For a punch press spindle, 150 a year, we need the toothed pulley that takes 20 Nm at up to 1,500 rpm from an H belt (12.7 mm pitch, 25.4 mm wide, 19 teeth). It slides on a 25 mm shaft with an 8 x 7 x 25 mm key and is clamped between a bearing's inner ring at 0 and a tab washer at 36 mm; the ring may be touched up to 37 mm diameter. The fixed housing, 115 mm across, ends at 1 mm, and the belt's centre runs at 19 mm. A sheet flange, 1.5 mm thick with a 65.3 mm hole, has to be held for good at the outer end. Oil mist is present, and the shop has milling cutters but no hob for this tooth.

With no hob, the grooves are milled with a small end mill, from both ends because they are 31.2 mm long. The blank is C45, turned; the keyway is broached, and the whole is zinc plated against rust.

The cutter leaves 2.5 mm root radii. The grooves are therefore 0.7 mm deeper than standard, so the belt's teeth stay clear of the corners. The outer spigot is 65 mm, below the groove floors at 67.9 mm, so the cutter runs out over it.

The flange slips on this spigot, and a thin bead is rolled over it. At the inner end a 37 mm hub meets the bearing ring and holds the teeth 1.3 mm off the housing. The key's flanks carry 1,600 N on 17 × 3 mm, or 31 MPa.

The model, in CadQuery:

```python
"""Pulley. The bead on the spigot stands upright until it is rolled over the flange.

Z runs the opposite way to the brief's measure: the tab washer is at 0 here, and the bearing's inner ring at 36.
"""

from math import hypot, radians, tan
import cadquery as cq

EDGE = 0.5
ABUTMENT_D = 37
KEY_W = 8
KEY_HUB = 3.3
SHAFT_D = 25
PULLEY_D, PULLEY_L, TEETH, TOOTH_W = 75.44, 36, 19, 31.2
GROOVE_W, GROOVE_DEPTH, GROOVE_FLANK, TIP_R = 4.19, 3.05, 20, 1.5
GROOVE_R, GROOVE_EXTRA = 2.5, 0.7  # the end mill's radius, and the extra depth that keeps it clear of the standard's groove
FLOOR_DEPTH, FLOOR_W = GROOVE_DEPTH + GROOVE_EXTRA, GROOVE_W - 2 * GROOVE_EXTRA * tan(radians(GROOVE_FLANK))
SPIGOT_D, SPIGOT_L, BEAD_W = 65, 2.5, 0.8
FLANGE_T = 1.5


def rim(d, start, end, edge=EDGE):
    """A diameter with a chamfer at each end; a negative edge opens a bore."""
    return [(d - 2 * edge, start), (d, start + abs(edge)), (d, end - abs(edge)), (d - 2 * edge, end)]


PULLEY_OUTSIDE = [(SPIGOT_D, 0), (SPIGOT_D, SPIGOT_L), (PULLEY_D, SPIGOT_L), (PULLEY_D, SPIGOT_L + TOOTH_W), (ABUTMENT_D, SPIGOT_L + TOOTH_W),
                  *rim(ABUTMENT_D, 0, PULLEY_L)[2:]]
BEAD_H = SPIGOT_L - FLANGE_T


def turned(outside, bore):
    """The solid of revolution between an outside and a bore."""
    points = [(d / 2, z) for d, z in outside + bore[::-1]]
    return cq.Workplane("XZ").polyline(points).close().revolve(360, (0, 0, 0), (0, 1, 0))


def band(inner, outer, z, width):
    return turned([(outer, z), (outer, z + width)], [(inner, z), (inner, z + width)])


def toothed_blank():
    floor_r = PULLEY_D / 2 - FLOOR_DEPTH
    depth = FLOOR_DEPTH + 1  # runs out past the tips
    mouth_w = FLOOR_W + 2 * depth * tan(radians(GROOVE_FLANK))
    groove = (
        cq.Workplane("XY")
        .polyline([(0, -FLOOR_W / 2), (depth, -mouth_w / 2), (depth, mouth_w / 2), (0, FLOOR_W / 2)])
        .close()
        .extrude(PULLEY_L)
        .val()
    )
    grooves = cq.Workplane("XY").polarArray(floor_r, 0, 360, TEETH).eachpoint(lambda loc: groove.moved(loc))
    blank = cq.Workplane("XY").circle(PULLEY_D / 2).extrude(PULLEY_L)
    for cutter in grooves.vals():
        blank = blank.cut(cq.Workplane(obj=cutter))
    return (
        blank
        .edges("|Z").filter(lambda e: hypot(e.Center().x, e.Center().y) > PULLEY_D / 2 - 0.1).fillet(TIP_R)
        .edges("|Z").filter(lambda e: hypot(e.Center().x, e.Center().y) < floor_r + 0.1).fillet(GROOVE_R)
    )


rolled = True

if rolled:
    bead = band(SPIGOT_D, SPIGOT_D + 2 * BEAD_W, 0, BEAD_H)
else:
    bead = band(SPIGOT_D - 2 * BEAD_W, SPIGOT_D, -BEAD_H, BEAD_H)

keyway = cq.Workplane("XY").box(SHAFT_D / 2 + KEY_HUB, KEY_W, PULLEY_L, centered=(False, True, False))

result = (
    turned(PULLEY_OUTSIDE, rim(SHAFT_D, 0, PULLEY_L, -EDGE))
    .intersect(toothed_blank())
    .union(bead)
    .cut(keyway)
)
```
